Deck for a 12 kV breaker truck and its interlocks; 800 a year, dry rooms. Positions are (x, y) in mm from panel centre and front, heights from the floor. Top face 785, between walls at x ±397.5, front posts beyond ±335 and a wall at y 700.

Rails for the 125 kg truck locate at (±275, 60) and (±275, 600). It racks 200 rearward from test to service. A closed breaker's toe, 10 thick, drops at (135, 198) in test and must bar racking at both ends. A lock pin at (−166, 79) hangs 1 above the deck and must rise 6 in between. An 8 thick earthing horn passes at (221–248, 460). A 1,460 N spring of 5.5 wire pulls rearward from (−376, 458), height 736. Shutter rods stand at (±300, 681), an earth contact at (0, 350), a wire duct at (−365, 170); a trolley hooks in at x ±250, height 755. From the duct, wires run rearward over the deck at x −365 and are tied to it.

The deck's share of all three interlocks is punched or pressed into one sheet, 2.5 mm galvanised steel, so they need no added pieces here. Two slots of 14 × 28 mm lie 200 mm apart, at y 198 and 398. The toe in either bars racking; whether the slot's edge withstands a forced crank needs a test. Between the two positions a pressed rib 7 mm high takes up the pin's 1 mm gap and lifts it 6 mm. Its ends slope at 45°, so the pin rides up. The earthing horn has a 36 × 11 mm slot.

The left flange turns inward as a level tab for the spring. The pull stays within 9° of the plane of the tab, and the wire bears on its hole with 1,460 / (5.5 × 2.5) = 106 MPa.

Four half-sheared pegs, 10 mm across, locate the rails without a jig. The front folds down into an 85 mm apron with a 20 mm return, which stiffens the edge and holds the trolley's keyholes. The sides fold down 45 mm and are riveted to the walls.

CAD program (CadQuery, mm):

```python
"""Deck."""

from math import dist, radians, tan
import cadquery as cq

FRAME_T = 2.5
HOOK_PLAY = 2
BUSH_FLANGE = 3
COLLAR = 1.5
TIE_BRIDGE = (30, 6, 5)
PEG = (10, 1.5)
WIDTH = 800
HALF = WIDTH / 2
INNER = HALF - FRAME_T
WEB = INNER - 2 * FRAME_T  # cross sheets are flat up to here
POST_X, POST_LIP = 335, 30
DECK_Z = 785
APRON_Z, DECK_FLANGE_Z = 700, 735
WALL_Y = 700  # contact wall
TROLLEY_KEYS = [(-250, 755), (250, 755)]
STAGGER = 12
RIVETS = [(100, 758), (590, 758)]
DUCT_X = -365
DUCT_Y = 170
DUCT_MOUTH = (32, 80)
TIES = [(DUCT_X, y) for y in (280, 440, 590)]
STROKE = 200
EARTH_X = 365
TOGGLE_X = -376
TOGGLE_ANCHOR = (458, DECK_FLANGE_Z + FRAME_T / 2)
HORN_Y = 456
HORN_T = 8
ROD_X = 300
ROD_Y = 681
ROD_SPIGOT = (8, 8)
RAIL_PEGS = [(275, 60), (275, 600)]
BRUSH_Y = 350
BRUSH_BOSS = (24, 27)
BRUSH_SCREWS = [(-45, 0), (45, 0)]
BRUSH_TIES = [(220, BRUSH_Y)]
FEELER_AT = (-166, 79)
FEELER_RIB = (12, 7)
CHEEK_X = 153
ROCKER_T = 10
WIRE = {"Toggle spring": 5.5}
ROCKER_FACE = CHEEK_X - BUSH_FLANGE - 0.2
TOE_Y = 190
LATCH_FACE = ROCKER_FACE - 10  # right face of the breaker's toe
TOE_X = LATCH_FACE - ROCKER_T / 2


def spot(axis, along, point):
    return (along, *point) if axis == "X" else (point[0], along, point[1])


def fold(axis, start, end, path, t):
    """Folded sheet: the path is its outer face, the metal lies to the left, the inside radius is one thickness."""
    ways = [((b[0] - a[0]) / dist(a, b), (b[1] - a[1]) / dist(a, b)) for a, b in zip(path, path[1:])]
    far = []
    for point, a, b in zip(path, [ways[0], *ways], [*ways, ways[-1]]):
        mitre = t / (1 + a[0] * b[0] + a[1] * b[1])
        far.append((point[0] - (a[1] + b[1]) * mitre, point[1] + (a[0] + b[0]) * mitre))
    sheet = (
        cq.Workplane("YZ" if axis == "X" else "XZ", origin=spot(axis, start, (0, 0)))
        .polyline(path + far[::-1])
        .close()
        .extrude(end - start if axis == "X" else start - end)
    )
    for corners, radius in ((path[1:-1], 2 * t), (far[1:-1], t)):
        for corner in corners:
            middle = spot(axis, (start + end) / 2, corner)
            sheet = sheet.edges(f"|{axis}").edges(cq.selectors.NearestToPointSelector(middle)).fillet(radius)
    return sheet


def bridge(side, t):
    """The outside (1) or the underside (-1) of a tie bridge."""
    length, width, height = TIE_BRIDGE
    half = (length + side * t * tan(radians(22.5))) / 2
    return (
        cq.Workplane("YZ", origin=(-width / 2, 0, 0))
        .polyline([(-half, 0), (half, 0), (half - height, height), (height - half, height)])
        .close()
        .extrude(width)
    )


def emboss(length, width, height, radius):
    return (
        cq.Workplane("XY")
        .sketch()
        .rect(width + 2 * height, length + 2 * height)
        .vertices()
        .fillet(radius + height)
        .finalize()
        .extrude(height, taper=45)
    )


top = cq.Workplane("XY", origin=(0, 0, DECK_Z))
under = cq.Workplane("XY", origin=(0, 0, DECK_Z - FRAME_T))
apron = cq.Workplane("XZ", origin=(0, FRAME_T, 0))

part = fold("X", -WEB, WEB, [(WALL_Y, DECK_Z), (0, DECK_Z), (0, APRON_Z), (20, APRON_Z)], FRAME_T)
flange = fold("Y", POST_LIP + 4, WALL_Y - 80, [(INNER, DECK_FLANGE_Z + 5), (INNER, DECK_Z), (WEB - 10, DECK_Z)], FRAME_T)
part = part.union(flange).union(flange.mirror("YZ"))

# Notches that pass the front posts
notch = cq.Workplane("XY", origin=(POST_X - 0.5, -1, APRON_Z)).box(
    HALF - POST_X + 0.5, POST_LIP + 5, DECK_Z - APRON_Z, centered=False
)
part = part.cut(notch).cut(notch.mirror("YZ"))

for side in (-1, 1):
    web = cq.Workplane("YZ", origin=(side * WEB, 0, 0))
    for d, shift in ((6.2, side * STAGGER), (12.5, -side * STAGGER)):
        part = part.cut(web.pushPoints([(y + shift, z) for y, z in RIVETS]).circle(d / 2).extrude(side * (HALF - WEB)))

part = part.cut(under.pushPoints([(-ROD_X, ROD_Y), (ROD_X, ROD_Y)]).circle((ROD_SPIGOT[0] + 0.3) / 2).extrude(FRAME_T))
part = part.cut(under.pushPoints([(DUCT_X, DUCT_Y)]).rect(DUCT_MOUTH[0] + 0.5, DUCT_MOUTH[1] + 0.5).extrude(FRAME_T))

# Pegs that locate the rails, and the seat of the truck's earthing contact, with a pair of slots to each tie of its lead
pegs = [(side * x, y) for side in (-1, 1) for x, y in RAIL_PEGS]
part = part.union(top.pushPoints(pegs).circle(PEG[0] / 2).extrude(PEG[1]))
part = part.cut(under.pushPoints(pegs).circle(PEG[0] / 2).extrude(PEG[1]))
part = part.cut(under.pushPoints([(0, BRUSH_Y)]).circle((BRUSH_BOSS[0] + 2) / 2).extrude(FRAME_T))
screws = [(u, BRUSH_Y + v) for u, v in BRUSH_SCREWS]
part = part.union(under.pushPoints(screws).circle((8 + FRAME_T) / 2).extrude(-COLLAR))
part = part.cut(top.pushPoints(screws).circle(8 / 2).extrude(-FRAME_T - COLLAR))
part = part.cut(under.pushPoints([(x, y + s) for x, y in BRUSH_TIES for s in (-6, 6)]).rect(10, 3).extrude(FRAME_T))

# the service trolley locks in here
part = part.cut(apron.pushPoints(TROLLEY_KEYS).circle(18 / 2).extrude(FRAME_T))
part = part.cut(apron.pushPoints(TROLLEY_KEYS).rect(44, 6).extrude(FRAME_T))

part = part.union(
    fold(
        "Y",
        TOGGLE_ANCHOR[0] - 100,
        TOGGLE_ANCHOR[0] + 12,
        [(-INNER, DECK_Z - 20), (-INNER, DECK_FLANGE_Z), (TOGGLE_X + 10, DECK_FLANGE_Z)],
        FRAME_T,
    )
)
part = part.cut(
    cq.Workplane("XY", origin=(TOGGLE_X, TOGGLE_ANCHOR[0], DECK_FLANGE_Z))
    .circle((WIRE["Toggle spring"] + HOOK_PLAY) / 2)
    .extrude(FRAME_T)
)
part = part.cut(under.pushPoints([(TOE_X, TOE_Y + 8 + travel) for travel in (0, STROKE)]).rect(14, 28).extrude(FRAME_T))
part = part.cut(under.pushPoints([(EARTH_X - 131, HORN_Y + HORN_T / 2)]).rect(36, HORN_T + 3).extrude(FRAME_T))

# Forms that rise from the deck; the hollow behind each is one thickness lower
rib = emboss(STROKE - 2 - 2 * FEELER_RIB[1], *FEELER_RIB, 2).translate((FEELER_AT[0], FEELER_AT[1] + STROKE / 2, DECK_Z))
part = part.union(rib).cut(rib.translate((0, 0, -FRAME_T)))
for x, y in TIES:
    part = part.union(bridge(1, FRAME_T).translate((x, y, DECK_Z)))
    part = part.cut(bridge(-1, FRAME_T).translate((x, y, DECK_Z - FRAME_T)))

result = part
```
